A toy's bending finger has two flexible strips side by side. Five of these pieces hold them apart and guide the cord that curls them.

Datum: the point where the cord crosses the piece. In the plane square to the cord, two axles slope away from it, one to each side, 22.5° below level. They are cross-shaped, 3.8 mm over arms 1.5 mm thick. Each begins 4.1 mm from the datum and passes through a strip whose near face is at 12.1 mm.

The cord is 0.5 mm thick and pulls the piece upward with up to 20 N. On the last one, the cord's end is jammed by a 3.8 mm kit pin in a 4.0 mm bore, with a 4.9 mm collar and 4.6 mm lips.

Axles go in by thumb, under 50 N, and must hold. Our moulds have straight slides only, none at an angle. 250,000 a year.

The shape follows the axles: a hub with a 4.0 mm eye for cord or pin, and two arms 12 mm long at 135° to each other. They stop 0.1 mm short of the strips. The load is light, 10 N an arm, so ABS will do.

The sockets are the difficulty. A closed hole down a sloping arm needs an angled slide, which we don't have. So the mould opens along the eye, and each socket is a split sleeve cored across its arm. Blades enter from the back and leave a slit and a window; pins from the front form the inner ledges. A straight slide at each end makes the mouth, which flares by the arm's slope so that the slide can withdraw.

The axle rests on ledges 2 mm long at both ends. The window is 3.7 mm wide, so its sides pinch the 3.8 mm axle as the sleeve springs open, and one rib 1.2 mm long presses it down. That short contact keeps the push within a thumb's reach; the force is to be tested.

The model, in CadQuery:

```python
"""Rib connector. A hub, whose hole is the cord's eye, with two fluted arms that each take an axle."""

import math
import cadquery as cq

PITCH = 8.0
PLAY = 0.2
WIDTH = PITCH - PLAY  # a beam's square section, and the width of a strip
DRAFT, HOLE_DRAFT = 1.0, 0.6
LEAD_IN = 0.3  # the chamfer at the mouths of holes and on the ends of axles
BORE_D = 4.0
RECESS_D, RECESS_DEPTH = 5.1, 0.9  # takes a pin's collar or lips
NOTCH_LENGTH, NOTCH_WIDTH, NOTCH_DEPTH = 6.6, 1.6, 2.6
RIM = 1.1
AXLE_D = 3.8
AXLE_ARM = 1.5
GRIP_FIT = 0.2  # interference over an axle's tips: only on ribs in hard pieces
GRIP_RIB_R, GRIP_RIB_LENGTH = 0.25, 1.2  # the ribs are short, so that a child can push an axle in and pull it out
SLIP_FIT = 0.1
RIB_TILT = 22.5  # a 135 degree connector
HUB_D, ARM_D, ARM_LENGTH = 7.6, 7.0, 12.0
FLUTE_FROM, FLUTE_CORNER = 5.5, 1.75
SOCKET_FROM, SOCKET_LEDGE, SOCKET_FIT = PITCH / 2, 2.0, 0.1
SHUT_OFF = 3.0  # degrees on the pin holes, whose steel shuts on steel


def drafted_block(length, width, height, taper):
    """A block from Z = 0 to the height, which may be negative. Its sides lean inward by the taper, or outward if that is negative."""
    lean = 2 * abs(height) * math.tan(math.radians(taper))
    return (
        cq.Workplane("XY")
        .rect(length, width)
        .workplane(offset=height)
        .rect(length - lean, width - lean)
        .loft(ruled=True)
    )


def cross_mouth():
    """The chamfer round the mouth of a cross hole, from Z = 0 down."""
    length, width = AXLE_D - GRIP_FIT + 2 * LEAD_IN, AXLE_ARM + 2 * LEAD_IN
    depth = LEAD_IN + PLAY
    return drafted_block(length, width, -depth, 45).union(drafted_block(width, length, -depth, 45))


def pin_hole(notch_length=NOTCH_LENGTH):
    """The room of a round hole along Z, narrowest in the middle, with a chamfer, a recess and two notches at each mouth."""
    slope = math.tan(math.radians(HOLE_DRAFT))
    floor, top = WIDTH / 2 - RECESS_DEPTH, WIDTH / 2 + PLAY
    chamfer_from = (floor - LEAD_IN) / (1 - slope)  # where the chamfer meets the drafted bore
    room = (
        cq.Workplane("XZ")
        .polyline([
            (0, 0),
            (BORE_D / 2, 0),
            (BORE_D / 2 + chamfer_from * slope, chamfer_from),
            (BORE_D / 2 + LEAD_IN, floor),
            (RECESS_D / 2, floor),
            (RECESS_D / 2 + (top - floor) * slope, top),
            (0, top),
        ])
        .close()
        .revolve(360, (0, 0, 0), (0, 1, 0))
    )
    notches = drafted_block(notch_length, NOTCH_WIDTH, -NOTCH_DEPTH - PLAY, HOLE_DRAFT).translate((0, 0, top))
    return room.union(notches).mirror("XY", union=True)


SOCKET_TIP, SOCKET_FLANK = (AXLE_D + SLIP_FIT) / 2, (AXLE_ARM + SLIP_FIT) / 2


def socket_mouth():
    """The outer end of an arm's socket: its chamfer, and the slot over the outer ledges, which flares on one side by the arm's tilt."""
    start, flare = ARM_LENGTH - SOCKET_LEDGE, SOCKET_LEDGE * math.tan(math.radians(RIB_TILT))
    mouth = cross_mouth().rotate((0, 0, 0), (0, 1, 0), 90).translate((ARM_LENGTH, 0, 0))
    return (
        cq.Workplane("XY")
        .polyline([(start, -SOCKET_TIP), (ARM_LENGTH, -SOCKET_TIP), (ARM_LENGTH, SOCKET_TIP + flare), (start, SOCKET_TIP)])
        .close()
        .extrude(SOCKET_FLANK, both=True)
        .union(mouth)
    )


def socket_pin_holes():
    """The two holes in an arm's front, down to the socket's inner ledges."""
    hole = drafted_block(SOCKET_LEDGE, SOCKET_TIP - SOCKET_FLANK, SOCKET_FLANK + WIDTH / 2, -SHUT_OFF)
    x, y = SOCKET_FROM + SOCKET_LEDGE / 2, (SOCKET_TIP + SOCKET_FLANK) / 2
    return hole.translate((x, y, -SOCKET_FLANK)).union(hole.translate((x, -y, -SOCKET_FLANK)))


def socket():
    """The room that takes an axle in an arm. The sleeve springs apart, and grips it between the window's sides; a rib presses it onto the ledges."""
    length, crest = ARM_LENGTH - SOCKET_FROM, (AXLE_D - GRIP_FIT - SLIP_FIT) / 2 + GRIP_RIB_R  # the rib also takes up the play over the ledges
    middle = SOCKET_FROM + length / 2
    slot = drafted_block(length, 2 * SOCKET_FLANK, -SOCKET_TIP - WIDTH / 2, -HOLE_DRAFT).translate((middle, 0, SOCKET_TIP))
    window = drafted_block(
        length - 2 * SOCKET_LEDGE, AXLE_D - SOCKET_FIT, -SOCKET_FLANK - WIDTH / 2, -HOLE_DRAFT
    ).translate((middle, 0, SOCKET_FLANK))
    rib = (
        cq.Workplane("YZ", origin=(middle - GRIP_RIB_LENGTH / 2, 0, crest))
        .circle(GRIP_RIB_R)
        .extrude(GRIP_RIB_LENGTH)
    )
    return slot.union(window).cut(rib).union(socket_mouth()).union(socket_pin_holes())


room, eye = socket(), pin_hole(HUB_D - 2 * RIM)
flutes = (
    cq.Workplane("YZ", origin=(FLUTE_FROM, 0, 0))
    .rarray(2 * FLUTE_CORNER + ARM_D, 2 * FLUTE_CORNER + ARM_D, 2, 2)
    .rect(ARM_D, ARM_D)
    .extrude(ARM_LENGTH)
)
arm = cq.Workplane("YZ").circle(ARM_D / 2).extrude(ARM_LENGTH).cut(flutes).cut(room)
hub = cq.Workplane("XY").circle(HUB_D / 2).extrude(WIDTH / 2, both=True, taper=DRAFT)

result = (
    arm.rotate((0, 0, 0), (0, 0, 1), -RIB_TILT)
    .mirror("YZ", union=True)
    .union(hub)
    .cut(eye)
)
```
